- Job: hold a micro servo beside a plastic case, so that its shaft can tilt a gripper hand in front of the case.
- Datum: the case's front panel is x = 0 with forward negative, y = 0 is its middle, z = 0 its foot; mm.
- Panel: flat for 75 across, from z 5.5 to 51. M3 threads at y −15.4 and 23.4, z 39.1.
- Servo: shaft along y at x −36.5, z 21, pointing to +y. Its lugs rest on a face at y −40.7 that looks outward. Body 22.8 × 12.2 with its middle at x −31.2; M2 lug screws 27.8 apart along x.
- Above and behind the shaft, the hand stays at y −33 or more. It turns within 38 of the shaft's axis overhead, and within 33.3 behind the shaft, up to 70° above level. Ahead of it, up to 38° above level, an open finger passes 21 away.
- A 3.4 lead runs up the outer face at x −11.3 and must be tied there, near z 33.
- Worst load: 10 N straight back on the hand at y 39, 80 from the servo's seat.
- 1,000 a year, indoors.

The servo's seat stands at a right angle to the panel, so one bend in a strip does the job. It is 1.5 mm aluminium 5052-H32, laser-cut, bent, tapped and anodised, with no tool to pay for.

- The strip is 35.5 mm high. Its back runs across the panel to y 29, and its foot bears on the panel 29.4 mm below the two screws, which steadies the hand's weight.
- The ear reaches 52.8 mm forward and ends in a full round.
- The knock puts 10 × 80 = 800 N mm on the ear. Beside the servo's window, 35.5 − 12.7 = 22.8 mm of metal is left: 800 / (22.8 × 1.5² / 6) = 94 MPa, half of yield, without any help from the servo.
- The window leaves 0.25 mm round the servo's body. The lug screws go into threads in the sheet, 3.75 turns each.
- Two 3 mm holes, 5 mm apart, take a cable tie for the lead.

The part in build123d (millimetres):

```python
"""Bracket."""

from build123d import *

T = 1.5
BEND_R = 1.5  # the least that 5052-H32 bears
M2 = 2
M3_CLEAR = 3.4
SERVO_L, SERVO_W, SERVO_NOSE = 22.8, 12.2, 6.1  # nose: from the axis to the lead end
SERVO_HOLES = 27.8
SERVO_PLAY = 0.5  # in its window
SERVO_MID = SERVO_NOSE - SERVO_L / 2
BRACKET_H, BRACKET_Z = 35.5, 9.7
BRACKET_FAR, EAR_OUT, EAR_L = 29, 40.7, 52.8
BRACKET_SCREWS_Y, BRACKET_SCREW_Z = (-15.4, 23.4), 39.1
AXIS_X, AXIS_Z = -36.5, 21  # tilt axis
TIE_X, TIE_Z, TIE_HOLE, TIE_SPAN = -11.3, 33, 3, 5  # holes for the cable tie
BRACKET_LINE = [(-T / 2, BRACKET_FAR), (-T / 2, T / 2 - EAR_OUT), (BRACKET_H / 2 - EAR_L, T / 2 - EAR_OUT)]  # x, y


def bent_section(plane, corners):
    """The edge of a bent strip whose middle runs through these corners."""
    with BuildSketch(plane) as section:
        with BuildLine() as middle:
            FilletPolyline(*corners, radius=BEND_R + T / 2)
        sides = [middle.wire().offset_2d(T / 2, side=side, closed=False) for side in (Side.LEFT, Side.RIGHT)]
        ends = [Edge.make_line(end + across, end - across) for end, across in
                ((middle.wire() @ t, (middle.wire() % t).cross(Vector(0, 0, T / 2))) for t in (0, 1))]
        make_face([*sides[0].edges(), *sides[1].edges(), *ends])
    return section.sketch


ear = Plane.XZ.offset(EAR_OUT)
with BuildPart() as bracket:
    extrude(bent_section(Plane.XY.offset(BRACKET_Z), BRACKET_LINE), amount=BRACKET_H, dir=(0, 0, 1))
    with BuildSketch(ear):
        with Locations((BRACKET_H / 2 - EAR_L, BRACKET_Z + BRACKET_H / 2)):
            Circle(BRACKET_H / 2)
    extrude(amount=-T)
    with BuildSketch(ear):  # servo window, its M2 threads, and the holes for the tie
        with Locations((AXIS_X - SERVO_MID, AXIS_Z)):
            Rectangle(SERVO_L + SERVO_PLAY, SERVO_W + SERVO_PLAY)
            with GridLocations(SERVO_HOLES, 0, 2, 1):
                Circle(M2 / 2)
        with Locations((TIE_X, TIE_Z)):
            with GridLocations(TIE_SPAN, 0, 2, 1):
                Circle(TIE_HOLE / 2)
    extrude(amount=-T, mode=Mode.SUBTRACT)
    with BuildSketch(Plane.YZ):
        with Locations(*[(y, BRACKET_SCREW_Z) for y in BRACKET_SCREWS_Y]):
            Circle(M3_CLEAR / 2)
    extrude(amount=-T, mode=Mode.SUBTRACT)

result = bracket.part
```
